At the tail of a cart's steel frame, two things need a screw point near the end of each lower rail. One part that does both jobs is preferred. The rail is 40 mm square tube with a 3 mm wall and corners rounded by 4 mm.

1. The rear skirt needs an M5 thread 68 mm below the rail's underside, on the rail's centreline and at its end. The rail's open end should be closed at the same time.
2. An equipment plate lies with its underside level with the rail's top. It needs an M5 thread 108 mm inboard of the rail's inner side face, 20 mm ahead of the rail's end.

- Either point may be loaded with 100 N square to the screw face, by a boot or a hand.
- The screws go in from one side only, with no room for a loose nut.
- The frame is welded, then powder coated.
- Each cart has two of each point, so 80 points a year.

The two jobs share a length. A plate that covers the rail's 40 mm end and holds the thread 68 mm below it has that thread 108 mm from its top edge, which is just the distance inboard for the second job. One flat piece, 40 mm wide and 128 mm long, does both: upright as an end cap, or flat with its end welded to the rail's side.

The flat position is the harder one. 100 N at 108 mm gives 10.8 N m, and a 40 × 6 mm section takes that at 45 MPa with 0.3 mm of sag.

The 6 mm thickness also holds seven turns of M5 thread, so no nut is needed. The hole is tapped after welding, and 20 mm of plate surrounds it on three sides. The corners are rounded by 4 mm.

S235 suits the weld to the rail, and a laser cuts the outline and hole in one go. The hole is cut at 4.2 mm for the tap; the model shows it at the thread's full 5 mm.

The model, in FreeCAD:

```python
"""Tail lug. Two cap the lower rails and hang down for the rear skirt's screws; two reach in from the rails and carry the equipment plate.

The origin is at the thread. The edge at y = 108 is the top of an end cap, and the welded end of a flat lug.
"""

import FreeCAD as App
import Part
from FreeCAD import Vector

TUBE = 40
FRAME_CORNER = 4
PLATE_T = 8
TAIL_LUG_T = 6
CASTOR_H = 125
LOWER_Z = CASTOR_H + PLATE_T + TUBE / 2
SHELF_Z = LOWER_Z + TUBE / 2
TAIL_LUG_Z = 65
SKIRT_SCREW = 5
TAIL_LUG_REACH = SHELF_Z - TAIL_LUG_Z


lug = Part.makeBox(TUBE, TUBE / 2 + TAIL_LUG_REACH, TAIL_LUG_T, Vector(-TUBE / 2, -TUBE / 2, 0))
corners = [e for e in lug.Edges if e.BoundBox.ZLength > TAIL_LUG_T / 2]
lug = lug.makeFillet(FRAME_CORNER, corners)
lug = lug.cut(Part.makeCylinder(SKIRT_SCREW / 2, TAIL_LUG_T + 2, Vector(0, 0, -1)))

result = lug
Part.show(result)
```
